The cylinder that raises a robot's arm pushes on this pin, which lies in two lugs inside the arm's box.

Along the pin, from the outer face of the first lug:
- lugs at 0 to 6.35 and 39.35 to 45.7 mm, with reamed 25 mm holes;
- between them the cylinder's eye, 32 mm wide, with a self-lubricating bush.

The pin enters through a 32 mm hole in the arm's side wall, on the first lug's side. On that lug's outer face a 3 mm thick stop bar, 22 mm long, lies with its edge 13.3 mm from the axis. All turning must happen in the eye's bush, not in the lugs. Allow for a 1 mm shim at the far end, and for removal in service.

Load: 31.4 kN at 160 bar. Wet and dirty. One per robot, 12 a year.

The load bends the pin between the eye and the lugs. Taking 15.7 kN a side at an 11.7 mm lever, a 24.95 mm shank sees about 120 MPa. 42CrMo4 carries that easily and can be induction hardened, so the eye's bush runs on a hard, ground surface. Zinc plating is too soft for that: it would wear off under the bush and let the shank rust. So the pin is hard chromed, 0.02 mm thick: the shank is ground to 24.91 mm and finishes at 24.95 mm.

The head is 31 mm across, to pass the 32 mm hole, and 3 mm thick, like the stop bar. A flat on it, 13 mm from the axis, faces the bar with 0.3 mm of play, so the pin can't turn in the lugs.

The far end has a groove for a standard 25 mm circlip. It starts 46.9 mm from the head, which leaves room for lugs and shim. The pin comes out again once the circlip is off. It is turned, hardened, ground and then chromed. A grinding wheel can't reach into a sharp corner between shank and head, and the metal left there would hold the head off the lug, whose hole leaves only 0.025 mm a side. So the shank has a relief groove 2 mm wide and 0.3 mm deep under the head, turned before hardening. That leaves 4.35 mm of shank to bear in the first lug, at about 150 MPa, which a structural steel lug carries, as nothing turns there.

The model, in CadQuery:

```python
"""Shoulder rod pin."""

import cadquery as cq

T6 = 6.35
RUN = 0.05
UPPER = dict(eye_pin=25, lug_gap=33)
CIRCLIPS = {25: (23.9, 30, 1.2), 20: (19, 24.2, 1.2)}  # DIN 471: groove, outside, thickness
CLIPS = {16: (12, 23, 1.3), 12: (10, 20.4, 1.2), **CIRCLIPS}  # DIN 6799 on the small pins
SHIM = 1
PIN_FLAT = 0.5
RELIEF = (2, 0.3)  # width and depth of the groove under the head, where the grinding wheel runs out


def lug_span(link):
    return link["lug_gap"] + 2 * T6


def clip_groove(pin, z):
    groove, _, thickness = CLIPS[pin]
    r = (pin - RUN) / 2
    return [(r, z), (groove / 2, z), (groove / 2, z + thickness + 0.1), (r, z + thickness + 0.1)]


def headed_pin(pin, grip, head=3, flat=False):
    """A clevis pin with its head under z = 0 and a clip beyond the grip."""
    r, end, (width, depth) = (pin - RUN) / 2, grip + CLIPS[pin][2] + 3.3, RELIEF
    part = (
        cq.Workplane("XZ")
        .polyline([
            (0, -head), (r + head - 1, -head), (r + head, -head + 1), (r + head, 0),
            (r - depth, 0), (r - depth, width), (r, width),
            *clip_groove(pin, grip + 0.2),
            (r, end - 1), (r - 1, end), (0, end),
        ])
        .close()
        .revolve(360, (0, 0, 0), (0, 1, 0))
    )
    if flat:
        part = part.cut(
            cq.Workplane("XY")
            .box(2 * pin, pin / 2 - PIN_FLAT, head, centered=(True, False, False))
            .translate((0, pin / 2 + PIN_FLAT, -head))
        )
    return part


def cylinder_pin(pin, span):
    """It can't turn in the lugs: all movement is in the bush of the cylinder's eye."""
    return headed_pin(pin, span + SHIM, flat=True)


def rod_pin(link):
    """It goes in through a hole in the web and lies in the lugs."""
    return cylinder_pin(link["eye_pin"], lug_span(link))


def make_shoulder_rod_pin():
    """Hardened, ground and hard chromed 0.02 mm thick; its sizes are those after chroming."""
    return rod_pin(UPPER)


result = make_shoulder_rod_pin()
```
